When a lathe faces a workpiece, this clamp must hold the carriage on the bed against 1,500 N along the ways; an M8 screw, turned from above through the saddle, draws it up. Counted from the screw's axis toward the bed, the saddle's underside ends at 10 mm, the bed's overhanging edge starts at 11.5 mm with its underside 0.04 mm higher than the saddle's, and the rack stands at 19 mm; along the bed, a 35 mm wide keeper strip centred on the screw ends 20 mm to the left, and the saddle ends 27 mm to the right. Released, it must let the carriage slide, it mustn't turn with the screw, it works among oil, coolant and chips, and 300 are needed a year.

The clamp is a small bridge: its heel stands on the saddle and its toe grips under the bed's edge. With friction of 0.1 at the toe and on the 90° vee above, 1,500 N needs about 1,500 / (0.1 × 2.41) = 6,200 N at the toe. The screw sits halfway, so it pulls with twice that, 12.4 kN, which a good M8 can give.

The block is 39 × 35 × 14 mm. A channel 22 mm wide and 1 mm deep across its top leaves only heel and toe in contact; without it the middle would seat on the saddle and take the screw's force. The toe reaches 6 mm under the edge and stops 1.5 mm short of the rack.

At the threaded hole 31 × 13 mm of steel remains, and bending gives 6,200 × 14.4 / 873 = 102 MPa. C45, milled from bar, takes that easily. The left end stands 0.5 mm from the keeper strip, which stops the clamp from turning after about 2°.

The model, in build123d:

```python
"""Carriage lock. Its heel stands on the saddle, and the screw draws its toe up against the shear."""

import math
from build123d import *

PLANES = {"X": Plane.YZ, "Y": Plane.XZ, "Z": Plane.XY}
ORIGIN = (0, 0)


def rect(u0, u1, v0, v1, r=0):
    return [(u0, v0, r), (u1, v0, r), (u1, v1, r), (u0, v1, r)]


def centred(w, h, r=0, at=ORIGIN):
    return rect(at[0] - w / 2, at[0] + w / 2, at[1] - h / 2, at[1] + h / 2, r)


def disc(d, at=ORIGIN):
    return Face(Wire.make_circle(d / 2, Plane((*at, 0))))


def bordered(*edges):
    """A face inside lines (two points each) and arcs (three)."""
    return Face(Wire([Edge.make_line(*e) if len(e) == 2 else Edge.make_three_point_arc(*e) for e in edges if math.dist(e[0], e[-1]) > 1e-6]))


def face_of(outline):
    if isinstance(outline, Face):
        return outline
    corners = []
    for before, point, after in zip(outline[-1:] + outline[:-1], outline, outline[1:] + outline[:1]):
        here, r = Vector(*point[:2]), sum(point[2:])
        a, b = (Vector(*before[:2]) - here).normalized(), (Vector(*after[:2]) - here).normalized()
        half = math.radians(a.get_angle(b)) / 2
        arc = [a * (r / math.tan(half)), (a + b).normalized() * (r / math.sin(half) - r), b * (r / math.tan(half))] if r else [Vector()]
        corners.append([tuple(here + v)[:2] for v in arc])
    return bordered(*[edge for this, then in zip(corners, corners[1:] + corners[:1]) for edge in (this, (this[-1], then[0]))])


def prism(axis, outline, a, b, mode=Mode.ADD, at=(ORIGIN,)):
    """Extrudes an outline, or copies of it, from a to b along an axis."""
    plane, sense = PLANES[axis], -1 if axis == "Y" else 1
    with BuildSketch(plane.offset(sense * a)) as sketch:
        with Locations(*at):
            add(face_of(outline))
    extrude(sketch.sketch, amount=abs(b - a), dir=plane.z_dir * math.copysign(1, sense * (b - a)), mode=mode)


def cut(axis, outline, a, b, at=(ORIGIN,)):
    prism(axis, outline, a, b, Mode.SUBTRACT, at)


def holes(axis, d, points, a, b):
    cut(axis, disc(d), a, b, points)


with BuildPart() as piece:
    prism("Z", centred(39, 35), -14, 0)
    cut("X", rect(-11, 11, -1, 0), -20, 20)
    holes("Z", 8, [ORIGIN], -14, 0)

result = piece.part
```
